This disk turns a telescope's tube: a 20 mm hardened roller presses on its rim with 870 N and drives it by friction, at up to 40 N m. The roller's axis lies 162.5 mm from the disk's. Its crowned tread is 26 mm long, centred 12.5 mm above the mounting face, with a peak contact pressure of about 540 MPa (estimate).

The mounting face is z = 0. There a spigot of 55 mm, 6 mm high, centres the disk, and six M6 threads lie at 46 mm radius. A fork arm's boss begins at z = 33. The drive straddles the rim: its parts end at z = −1 on the tube side and begin at z = 26 on the fork side, where its bracket's ear, 6 mm thick, reaches in to 110 mm radius and stops the buffers.

At 126 mm radius the disk takes an 8 mm locking pin in four places, 90° apart. At the same radius two 10 mm stop pins stand out of the fork side, at −21.4° and +132.4° from one locking place, anticlockwise seen from the fork. They carry buffers 7 mm high and take 320 N. Dew and dust; six a year.

Contact pressure picks the material. Aluminium starts to yield under a roller at about 1.6 times its yield strength: some 440 MPa for 6061-T6, but 800 for 7075-T6. I mill the disk from 7075 plate and hard anodise it against wear. The bore and the stop-pin holes are plugged meanwhile: a coat of 0.05 mm would narrow them by about as much, and the bore has only 0.04 mm of play on the spigot.

The rim is 305 mm across, from 162.5 mm less the roller's 10. At 25 mm thick the disk centres on the tread and runs 1 mm clear of the drive on both sides; with buffers it reaches z = 32, clear of the boss.

Six pockets, 20 mm deep between radii of 62 and 107 mm, take out about 1.1 kg. They leave a 5 mm floor and 14 mm spokes in line with the screws. The rim stays solid where the pins sit. Locking holes are 9 mm, so the 8 mm pin drops in easily. Stop-pin holes are reamed 0.02 mm under size, 19 mm deep for 17 mm of pin, and stay blind. Counterbores sink the screw heads below the face.

The part in FreeCAD (millimetres):

```python
"""Declination disk."""

import math
import FreeCAD as App
import Part
from FreeCAD import Vector


def tan(angle):
    return math.tan(math.radians(angle))


def asin(ratio):
    return math.degrees(math.asin(ratio))


LATITUDE = 33
ALTITUDE = 30
DECLINATION = ALTITUDE + LATITUDE - 90
POLAR_BEARING = (55, 90, 18)  # 6011
SHAFT_D = POLAR_BEARING[0]
DISK_D, DISK_T, DISK_SCREW_R, DISK_HOLE_R, DISK_COUNTERBORE = 305, 25, 46, 126, 6.5
WINDOW_IN, WINDOW_OUT, WINDOW_R, SPOKE, SPOKES, DISK_WEB = 62, 107, 9, 14, 6, 5
DEC_DRIVE_ANGLE = 33
DEC_STOW = 78
EAR_HALF = 16
STOW_PIN = 8
SOUTH_STOP = -37
NORTH_STOP = 94
STOP_PIN = (10, 24)
BUFFER = (18, 7)
EDGE_BREAK = 0.3  # chamfer milled on the edges of pockets, counterbores and locking holes
PRESS = 0.02  # interference of the stop pins
CLEAR = {3: 3.4, 4: 4.5, 5: 5.5, 6: 6.6, 8: 9, 10: 11, 12: 13.5}
COUNTERBORE = {3: 6, 5: 10, 6: 11}
Z = Vector(0, 0, 1)


def polar(radius, angle, z=0):
    return App.Rotation(Z, angle).multVec(Vector(radius, 0, z))


def bolt_circle(radius, count, start=0, z=0):
    return [polar(radius, start + 360 * k / count, z) for k in range(count)]


def reamed(start, d, depth):
    """The cutter of a reamed hole going down from start, with the drill's point."""
    r, depth = d / 2, depth + 2
    bore = Part.makeCylinder(r, depth + 4, start + Z * 4, -Z)
    tip = Part.makeCone(r, 0, r / tan(59), start - Z * depth, -Z)
    return bore.fuse(tip)


def rim_edges(shape, z, inside, outside):
    """The edges lying at height z between two radii."""
    return [
        e for e in shape.Edges
        if e.Vertexes
        and all(abs(v.Z - z) < 1e-5 and inside < math.hypot(v.X, v.Y) < outside for v in e.Vertexes)
    ]


DISK_BORE, DISK_CHAMFER = SHAFT_D + 0.04, 0.8
DISK_SCREWS = bolt_circle(DISK_SCREW_R, SPOKES)
DEC_ROLLER = DECLINATION - DEC_DRIVE_ANGLE
DEC_STOW_HOLES = bolt_circle(DISK_HOLE_R, 4, DEC_ROLLER + DEC_STOW)
EAR_TOUCH = asin((EAR_HALF + BUFFER[0] / 2) / DISK_HOLE_R)
DEC_PINS = [
    polar(DISK_HOLE_R, DEC_ROLLER + DEC_STOW + side * EAR_TOUCH + stop - DECLINATION, DISK_T)
    for side, stop in ((-1, SOUTH_STOP), (1, NORTH_STOP))
]
DEC_DISK_HOLES = [reamed(p, STOP_PIN[0] - PRESS, STOP_PIN[1] - BUFFER[1]) for p in DEC_PINS]


def window_corner(radius, side):
    """The rounded corner between a spoke and an arc of the window: its points on the spoke, midway and on the arc."""
    reach, gap = radius + side * WINDOW_R, SPOKE / 2 + WINDOW_R
    centre = Vector(math.sqrt(reach**2 - gap**2), gap, 0)
    on_spoke = centre - Vector(0, WINDOW_R, 0)
    on_arc = centre * (radius / reach)
    middle = centre + (on_spoke + on_arc - centre * 2).normalize() * WINDOW_R
    turn = App.Rotation(Z, -180 / SPOKES)
    return [turn.multVec(p) for p in (on_spoke, middle, on_arc)]


def disk_window():
    """The window centred on the x axis."""
    low_in, low_out = window_corner(WINDOW_IN, 1), window_corner(WINDOW_OUT, -1)
    high_in, high_out = ([Vector(p.x, -p.y, 0) for p in corner] for corner in (low_in, low_out))
    curves = [
        Part.Arc(low_in[2], Vector(WINDOW_IN, 0, 0), high_in[2]),
        Part.Arc(high_in[2], high_in[1], high_in[0]),
        Part.LineSegment(high_in[0], high_out[0]),
        Part.Arc(high_out[0], high_out[1], high_out[2]),
        Part.Arc(high_out[2], Vector(WINDOW_OUT, 0, 0), low_out[2]),
        Part.Arc(low_out[2], low_out[1], low_out[0]),
        Part.LineSegment(low_out[0], low_in[0]),
        Part.Arc(low_in[0], low_in[1], low_in[2]),
    ]
    return Part.Face(Part.Wire([c.toShape() for c in curves]))


disk = Part.makeCylinder(DISK_D / 2, DISK_T).cut(Part.makeCylinder(DISK_BORE / 2, DISK_T))
disk = disk.makeChamfer(DISK_CHAMFER, [e for e in disk.Edges if isinstance(e.Curve, Part.Circle)])

window = disk_window().extrude(Z * DISK_T).translated(Z * DISK_WEB)
disk = disk.cut([window.rotated(Vector(), Z, 180 / SPOKES + 360 * k / SPOKES) for k in range(SPOKES)])
disk = disk.makeChamfer(EDGE_BREAK, rim_edges(disk, DISK_T, WINDOW_IN - 1, WINDOW_OUT + 1))

for p in DISK_SCREWS:
    disk = disk.cut(Part.makeCylinder(CLEAR[6] / 2, DISK_T, p))
    disk = disk.cut(Part.makeCylinder(COUNTERBORE[6] / 2, DISK_COUNTERBORE, p + Z * (DISK_T - DISK_COUNTERBORE)))
disk = disk.makeChamfer(EDGE_BREAK, rim_edges(disk, DISK_T, DISK_SCREW_R - 6, DISK_SCREW_R + 6))

disk = disk.cut([Part.makeCylinder(CLEAR[STOW_PIN] / 2, DISK_T, p) for p in DEC_STOW_HOLES])
stow_edges = [e for z in (0, DISK_T) for e in rim_edges(disk, z, DISK_HOLE_R - 6, DISK_HOLE_R + 6)]
disk = disk.makeChamfer(EDGE_BREAK, stow_edges)

disk = disk.cut(DEC_DISK_HOLES)

result = disk
Part.show(result)
```
